- Closes the lower end of a cryopump's charcoal array and ties six upright V panels together. 600 a year.
- Datum: the array's axis. The panels point outwards at 0, 60, 120 degrees and so on.
- Each panel has two pegs, 2 x 0.8 mm in section, at 56.9 mm radius and 26.5 degrees either side of its direction. They stand 2.2 mm out of the panel's edge, and their ends are then formed into heads 3 x 1.4 mm and 0.6 mm high.
- The panels' edges bear on the plate from 30.7 mm radius out to 62.3 mm. Their copper feet are soldered to it.
- A cold finger 48 mm across passes up the middle with at least 4 mm of gap.
- A 130 mm disc above must shade the plate.
- Handling puts 20 N on the rim, midway between leg ends 58 mm apart.
- High vacuum, 10 K to 66 °C; no trapped gas.

This is a flat ring, and the peg length settles its thickness. A head of 3 x 1.4 x 0.6 mm takes about 2 mm³ of metal, or 1.4 mm of peg, which leaves 0.8 mm for the plate. The rim load agrees: 20 N over a 58 mm span gives 290 N mm, or 136 MPa if a 20 mm strip shares it. Quarter-hard oxygen-free copper, yielding near 200 MPa, should take that, which a test must confirm; annealed copper would bend. Copper also solders well to the feet.

The opening is 58 mm, which gives the finger 5 mm all round and still leaves 1.7 mm of land inside the panels' folds. The outside is 129 mm, 2.2 mm beyond the legs and within the disc's shadow.

The peg's diagonal is 2.15 mm, so round 2.4 mm holes accept it at any angle. They are wider than the 1.4 mm heads and stay open beside them, so no gas is trapped. Laser cutting makes the whole outline without a die.

The part in CadQuery (millimetres):

```python
"""Bottom plate."""

import math

import cadquery as cq

SHEET = 0.8
PLATE_D = 129
PANELS = 6
OPENING_D = 58  # passes the cold station and its finger
PEG_HOLE_D = 2.4
FOLD_ANGLE = 90
FOLD_R = 13
FOLD_AT = 44.5  # from the array's axis to the centre of the fold
PEG_AT = 22.5
LEG_ANGLE = math.radians(FOLD_ANGLE / 2)
PEG_X = FOLD_AT + PEG_AT * math.sin(LEG_ANGLE) - (FOLD_R + SHEET / 2) * math.cos(LEG_ANGLE)
PEG_Y = PEG_AT * math.cos(LEG_ANGLE) + (FOLD_R + SHEET / 2) * math.sin(LEG_ANGLE)
PEG_HOLES_R = math.hypot(PEG_X, PEG_Y)
PEG_HOLES_ANGLE = math.degrees(math.atan2(PEG_Y, PEG_X))

plate = cq.Workplane("XY").circle(PLATE_D / 2).circle(OPENING_D / 2).extrude(SHEET)

for side in (-1, 1):
    pegs = (
        cq.Workplane("XY")
        .polarArray(PEG_HOLES_R, side * PEG_HOLES_ANGLE, 360, PANELS)
        .circle(PEG_HOLE_D / 2)
        .extrude(SHEET)
    )
    plate = plate.cut(pegs)

result = plate
```
